Please design the hand grip for an M12 clamp screw on an outboard motor bracket. There are four on each boat, 48 a year.

The grip goes over the plain end of the screw, 12 mm in diameter. A 4 mm spring pin, 20 mm long, crosses the screw 8 mm from its end and has to drive the grip.

A second screw with the same grip lies parallel, 94 mm away. Both must turn right round without touching, with room for fingers between them. Reckon with a 60 N pull at about 35 mm from the axis, wet hands, cold weather and years of sun.

Two grips on axes 94 mm apart must each stay under 47 mm. A one-sided arm that reaches 41 mm would let the hand pull at 35 mm, but leave only about 11 mm where the tips pass. That is too little for fingers, which need about 25 mm so as not to be pinched. So the arm reaches 34 mm, which leaves about 25 mm. The hand then pulls at about 28 mm, and 60 N gives 1.7 N m, a fifth less than at 35 mm.

The hub is 20 mm across, as long as the pin. Its 12.2 mm bore is blind and ends 0.3 mm beyond the screw, so the screw's end is covered. At the brief's 60 N x 35 mm = 2.1 N m the pin presses on each hub wall with about 130 N over 4 x 3.9 mm, or 8 MPa. PA12 carries that.

The arm rises away from the bracket, is 16 mm wide and has rounded edges and a shallow groove for wet fingers. A 7 mm hole goes through its tip, and leaves no room for a second groove.

At 48 a year a mould wouldn't repay, so it is sintered from black nylon powder.

The part in CadQuery (millimetres):

```python
"""Clamp handle. z = 0 is the pin's axis, 8 short of the screw's end, and z points away from the bracket."""

import cadquery as cq

CLAMP_D = 12
CLAMP_L = 90
CLAMP_PIN = 4
CLAMP_REACH = 34  # leaves 25 for fingers where the tips of two grips pass

CLAMP_PIN_Z = CLAMP_L - 8

handle = (
    cq.Workplane("XZ")
    .polyline([(-9, -9), (10, -9), (CLAMP_REACH, 5), (CLAMP_REACH, 17), (CLAMP_REACH - 16, 17), (-9, 12)])
    .close()
    .extrude(16 / 2, both=True)
    .edges("|Y")
    .fillet(4)
    .faces("|Y")
    .edges()
    .fillet(3)
)

hub = cq.Workplane("XY", origin=(0, 0, -9)).circle(20 / 2).extrude(10 + 9)
bore = (
    cq.Workplane("XY", origin=(0, 0, -9))
    .circle((CLAMP_D + 0.2) / 2)
    .extrude(CLAMP_L - CLAMP_PIN_Z + 0.3 + 9)
)
pin_hole = cq.Workplane("XZ").circle(CLAMP_PIN / 2).extrude(12, both=True)
grip_groove = cq.Workplane("XY", origin=(16.5, 0, 17.5)).box(3, 8, 5)
tip_hole = cq.Workplane("XY", origin=(CLAMP_REACH - 8, 0, -9)).circle(7 / 2).extrude(20 + 9)

handle = handle.union(hub).cut(bore).cut(pin_hole).cut(grip_groove).cut(tip_hole)

result = handle
```
